A gantry's carriage runs on hardened guideways that stand on a welded beam, which is neither flat nor straight. This part gives them a true seat. Datum: the guideway's rear face and foot, at a joint between two lengths.
- Guideways: 35 wide, 60 high, 1,432.6 long, with M8 threads in the rear face, 15 up, at 179.07 pitch. The first are 89.5 from the joint. Rollers run on the top and on both sides, down to 32 above the foot.
- On top of the beam a gear rack, 29 wide, stands before the guideway. Its vertical M8 screws are 46 from the datum, at the same pitch. A second guideway, under the beam, has no rack; one part should serve both.
- The beam has M8 threads 34 from the datum, at ±179.07 and ±537.2 along. Its flat ends 5 in front of the datum, where a corner of radius 30 begins.
- The seat must be set within 0.05 mm over a gap of 2 to 11 mm, which is then filled with resin.
- One roller may bring 5.2 kN; the rack pushes with 3.8 kN.
- 360 a year.

The joint is the weak place in such a track, so the bar is as long as one guideway and lies centred under the joint. Four screws of each neighbour pull both against one milled shoulder, and only their own grinding tolerance can leave a step.

The section is an angle, 80 × 40 and 14 thick. Its floor carries guideway and rack side by side, and its upright leg is the shoulder. It is sawn from S235 flat bar and milled to size, as rolled angles of this size are too thin.

Four M8 hold-down screws go into the beam. Each stands midway between two jack screws 46 mm apart, so height and tilt are set together before the resin is poured. The hold-down heads are sunk 9 mm into 15 mm counterbores, because guideway and rack cover them. The rack's M8 threads use the full 14 mm of the floor. They are open below, so greased screws must plug them while the resin is poured. The bar is painted, except on its seats.

CAD program (build123d, mm):

```python
"""Sole bar. The brief's datum lies at (0, 14, 14), and y points to the front, so that REAR drills forwards here.

WAY_FRONT, SOLE_HOLD_Y and SOLE_REAR are measured to the rear from the beam's middle."""

import math
from dataclasses import dataclass, replace
from build123d import *

DOWN = (0, 0, -1)
RIGHT = (1, 0, 0)
REAR = (0, 1, 0)
ON_BASE = (Align.CENTER, Align.CENTER, Align.MIN)
PITCH = {4: 0.7, 5: 0.8, 6: 1, 8: 1.25, 10: 1.5, 12: 1.75, 16: 2, 20: 2.5}  # ISO 261 coarse
CLEARANCE = {4: 4.5, 5: 5.5, 6: 6.6, 8: 9, 10: 11, 12: 13.5, 16: 17.5, 20: 22}  # ISO 273 medium
RECESS_D, HEAD_SUNK = 15, 9  # counterbore for an ISO 4762 M8 head
WAY_W = 35
WAY_FRONT = 90
WAY_SCREW_Z = 15
SOLE_W = 80
SOLE_H = 40
SOLE_T = 14
SOLE_HOLD_Y, SOLE_JACKS = 91, 46  # each hold-down screw stands between two jack screws
SOLE_REAR = WAY_FRONT + WAY_W + SOLE_T


@dataclass(frozen=True)
class Rack:
    module: int
    size: int
    teeth: int
    hole_y: int
    screw: int
    screws: int

    @property
    def length(self):
        return self.teeth * math.pi * self.module

    @property
    def screw_pitch(self):
        return self.length / self.screws

    @property
    def pitch_line(self):
        return self.size - self.module


@dataclass(frozen=True)
class Bore:
    """A machined hole. With a pitch it is tapped; with fit it is reamed or bored; sink is a countersink's diameter."""
    at: tuple
    along: tuple
    d: float
    depth: float
    blind: bool = False
    pitch: float = 0
    fit: bool = False
    sink: float = 0

    @property
    def drill_d(self):
        return round(self.d - self.pitch - (0.3 if self.fit else 0) + 0.001, 1)

    @property
    def drill_depth(self):
        return self.depth + 3 * self.pitch + (2 if self.fit else 0)

    @property
    def point(self):
        return 0.3 * self.drill_d if self.drill_d <= 25 else 0


X_RACK = Rack(3, 29, 152, 11, 8, 8)
WAY_L, WAY_SCREWS, WAY_PITCH = X_RACK.length, X_RACK.screws, X_RACK.screw_pitch


def aim(origin, way):
    """A place whose own z points this way."""
    return Plane(origin, REAR if abs(Vector(way).X) > 0.9 else RIGHT, way).location


def row(count, pitch):
    return [(k - (count - 1) / 2) * pitch for k in range(count)]


def clear(points, along, screw, depth, sunk=False):
    """Clearance holes; a countersink takes an ISO 10642 head."""
    return [Bore(p, along, CLEARANCE[screw], depth, sink=2.24 * screw if sunk else 0) for p in points]


def tapped(points, along, d, depth, blind=False, pitch=0):
    return [Bore(p, along, d, depth, blind, pitch or PITCH[d]) for p in points]


def recesses(holes, depth=HEAD_SUNK):
    """The counterbores of these M8 clearance holes."""
    return [replace(h, d=RECESS_D, depth=depth) for h in holes]


def sole_holes(screws):
    """The holes of a sole bar that takes so many screws of a guideway, by what goes into them."""
    along, stations, hold_y = row(screws, WAY_PITCH), row(screws // 2, 2 * WAY_PITCH), SOLE_REAR - SOLE_HOLD_Y
    return {"Guideway screw": clear([(x, 0, SOLE_T + WAY_SCREW_Z) for x in along], REAR, 8, SOLE_T),
            "X rack screw": tapped([(x, SOLE_T + WAY_W + X_RACK.hole_y, SOLE_T) for x in along], DOWN, 8, SOLE_T),
            "Sole screw": clear([(x, hold_y, SOLE_T) for x in stations], DOWN, 8, SOLE_T),
            "Sole jack screw": tapped([(x, hold_y + y, SOLE_T) for x in stations for y in row(2, SOLE_JACKS)], DOWN, 8, SOLE_T)}


SOLE_HOLES = {"Sole bar": sole_holes(WAY_SCREWS), "Half sole bar": sole_holes(WAY_SCREWS // 2)}


def drill(holes):
    """Cuts these holes in the part that is being built. A blind hole ends in its drill's point."""
    kinds = {}
    for h in holes:
        kinds.setdefault(replace(h, at=None, along=None), []).append(aim(h.at, h.along))
    for h, places in kinds.items():
        with Locations(*places):
            Cylinder(h.d / 2, h.depth, align=ON_BASE, mode=Mode.SUBTRACT)
            if h.sink:
                Cone(h.sink / 2, h.d / 2, (h.sink - h.d) / 2, align=ON_BASE, mode=Mode.SUBTRACT)
            if h.blind:
                Cylinder(h.drill_d / 2, h.drill_depth, align=ON_BASE, mode=Mode.SUBTRACT)
            if h.blind and h.point:
                with Locations((0, 0, h.drill_depth)):
                    Cone(h.drill_d / 2, 0, h.point, align=ON_BASE, mode=Mode.SUBTRACT)


def angle_bar(w, h, t, length, holes):
    """Its heel lies on the x axis."""
    with BuildPart() as bar:
        with BuildSketch(Plane.YZ):
            Polygon((0, 0), (w, 0), (w, t), (t, t), (t, h), (0, h), align=None)
        extrude(amount=length / 2, both=True)
        drill(holes)
    return bar.part


length = WAY_L
holes = SOLE_HOLES["Sole bar"]

result = angle_bar(SOLE_W, SOLE_H, SOLE_T, length, sum(holes.values(), recesses(holes["Sole screw"])))
```
